A hand crank winds a hose reel, and its hub must join an 8 mm thick steel crank arm to the reel's axle. Measured outward from the bush's face, the axle's 19.8 mm journal ends at 21 mm, and it has a flat 12 mm long, centred at 11 mm and 8.5 mm from the axis. A wave washer, 21 x 37 mm, lies between bush and hub; pressed to 0.6 mm it pushes with about 216 N and gives the reel its drag. The operator pulls with 100 N at a radius of 115 mm. The crank has to come off for service. It stands outdoors; 50 are needed a year.

The pull makes 11.5 N m. One M6 set screw on the flat carries it and lets the crank come off with a hexagon key. The flat works against the edge of the screw's point, 2 mm off centre, so the screw may see 5.8 kN; its hold is to be tested. A keyway would cost more on both pieces.

The hub is 36 mm across, which gives the screw's hole 8 mm of thread and the washer a nearly full face. It is 22 mm long. Starting 0.6 mm from the bush, it ends 1.6 mm past the axle, so the arm welded across its outer end never touches the axle. The thread lies 10 mm from the inner face, over the middle of the flat. The same screw resists the washer's push by its grip.

Mild steel S235 welds readily to the arm. The two are painted together against rust; bore and thread stay bare and are greased, so that the crank still comes off. The hub is bored to 20 mm in bright bar, parted off and tapped.

The part in FreeCAD (millimetres):

```python
"""Crank hub. Its inner face lies at z = 0, 0.6 mm out from the bush's face, and z points outward."""

import FreeCAD as App
import Part
from FreeCAD import Vector

LEFT = Vector(-1, 0, 0)
REEL_JOURNAL = 20
CRANK_HUB_D = 36
CRANK_HUB_L = 22


def rims(shape, *circles):
    """The round edges about Z at each (diameter, height)."""
    edges = [e for e in shape.Edges if isinstance(e.Curve, Part.Circle)]
    return [e for e in edges if any(abs(2 * e.Curve.Radius - d) < 0.001 and (e.Curve.Center - Vector(0, 0, z)).Length < 0.001 for d, z in circles)]


hub = Part.makeCylinder(CRANK_HUB_D / 2, CRANK_HUB_L)
hub = hub.cut(Part.makeCylinder(REEL_JOURNAL / 2, CRANK_HUB_L))
hub = hub.makeChamfer(0.5, rims(hub, (REEL_JOURNAL, 0)))
hub = hub.cut(Part.makeCylinder(6 / 2, CRANK_HUB_D, Vector(0, 0, CRANK_HUB_L / 2 - 1), LEFT))

result = hub
Part.show(result)
```
